Four pipetting channels share one straight toothed track, and each drives itself along it with a small pinion. Design the track.

It lies on the top edge of an aluminium side plate, 20 mm wide and 590 mm long. Datum: the middle of that length, and the line on which the pinions' axes travel, 0.5 mm outside the plate's outer face.
- Pinions: brass, module 0.5, 20 teeth, 20° pressure angle. Their teeth run from 1 to 7 mm above the plate's edge; an 8 mm hub follows from 7 to 11 mm.
- Pinion travel: up to 279 mm either way.
- Plate: M4 threads at ±90 and ±260 mm, 13.5 mm inside the pinions' line.
- Motor brackets: they travel with the pinions and pass over the track and its screws, 11.5 mm above the plate's edge. Under each, a screw head hangs down to 9.5 mm, from 4.6 to 8.4 mm inside the pinions' line.

Each pinion pushes with up to 12 N. A separate scale measures position, but the mesh must be adjustable at assembly. The track is in the open chamber, where ethanol is used. Two go into each machine, so 300 a year.

The pinion fixes the teeth: module 0.5 at 20°, a pitch of 1.571 mm. The load is light. Twelve newtons on a 6 mm wide tooth give only about 12 MPa, so corrosion and easy cutting choose the material: stainless 303, from bright flat bar, its teeth milled with a rack cutter, then passivated.

The bar is 8 mm high, which covers the pinion's teeth from 1 to 7 mm. The hub overlaps its top by 1 mm but clears the tooth tips by 0.5 mm. The bar is 15 mm deep, so the screws stay well behind the teeth: 5.5 mm of steel is left between hole and tooth root.

At 586 mm long, the rack runs at least 14 mm past the last pinion position at each end.

Its four holes are 4.8 mm for M4 button-head screws. Their 2.2 mm heads end 10.2 mm above the plate's edge and clear the motor brackets by 1.3 mm; 4 mm cap heads would strike them. The rack can shift 0.4 mm towards or away from the pinions before it is clamped, and that sets the mesh.

The model, in build123d:

```python
"""Y rack.

The origin is at mid-length on the pitch line, 5 mm inside the line of the pinions' axes and 4 mm above the plate's edge.
+z points to the pinions, +x down to the plate, y along the track.
"""

from itertools import product as grid
from math import pi, radians, tan
from build123d import *

UP = Rot(0, 0, 0)
DOWN = Rot(180, 0, 0)
RIGHT = Rot(0, 90, 0)


def spots(way, xs, ys, zs):
    return [Pos(*point) * way for point in grid(xs, ys, zs)]


def pair(half, middle=0):
    return [middle - half, middle + half]


BEAM_Z = 595
NOZZLE_Z = 435
MODULE = 0.5
TEETH = 20
PRESSURE_ANGLE = 20
PITCH_R, TOOTH_PITCH, ARM_MID = MODULE * TEETH / 2, MODULE * pi, BEAM_Z - NOZZLE_Z
CASSETTE_Y = -4.25
CASSETTE_Z = (-25, 241.5)
WEB = 3
Y_MOTOR_AT = Pos(119.5, CASSETTE_Y, CASSETTE_Z[1] + WEB) * DOWN
ARM_L = 590
CHEEK_X = 109
CHEEK_H = 140
RACK_L, RACK_W, RACK_H, RACK_GAPS = ARM_L - 4, 8, 15, range(-184, 185)
RACK_AT = Pos(Y_MOTOR_AT.position.X - PITCH_R, 0, ARM_MID + (CHEEK_H + RACK_W) / 2) * RIGHT
RACK_SCREWS = spots(UP, [CHEEK_X - 3], (-260, -90, 90, 260), [ARM_MID + CHEEK_H / 2 + RACK_W])


def block(xs, ys, zs, mode=Mode.ADD):
    with Locations(Pos(sum(xs) / 2, sum(ys) / 2, sum(zs) / 2)):
        Box(*(abs(b - a) for a, b in (xs, ys, zs)), mode=mode)


def disc(d, z0, z1, mode=Mode.ADD):
    with Locations((0, 0, (z0 + z1) / 2)):
        Cylinder(d / 2, abs(z1 - z0), mode=mode)


def holes(places, d, depth, origin=Pos(), above=0):
    """Holes down each place's axis; origin is where the piece stands among these places."""
    with Locations(*[origin.inverse() * place for place in places]):
        disc(d, -depth, above, Mode.SUBTRACT)


def rack_gaps(plane, gaps):
    """Tooth gaps along the plane's x, which is the pitch line; the teeth point to its +y."""
    half, slope = TOOTH_PITCH / 4, tan(radians(PRESSURE_ANGLE))
    root, mouth = -1.25 * MODULE, 1.1 * MODULE
    comb = [(k * TOOTH_PITCH + side * (half + y * slope), y) for k in gaps for side, y in ((-1, mouth), (-1, root), (1, root), (1, mouth))]
    with BuildSketch(plane) as cutter:
        Polygon(*comb, (comb[-1][0], 2 * mouth), (comb[0][0], 2 * mouth), align=None)
    extrude(cutter.sketch, RACK_W, both=True, mode=Mode.SUBTRACT)


with BuildPart() as rack:
    block(pair(RACK_W / 2), pair(RACK_L / 2), (MODULE - RACK_H, MODULE))
    holes(RACK_SCREWS, 4.8, RACK_W, RACK_AT)  # wide, to set the backlash
    rack_gaps(Plane.YZ, RACK_GAPS)

result = rack.part
```
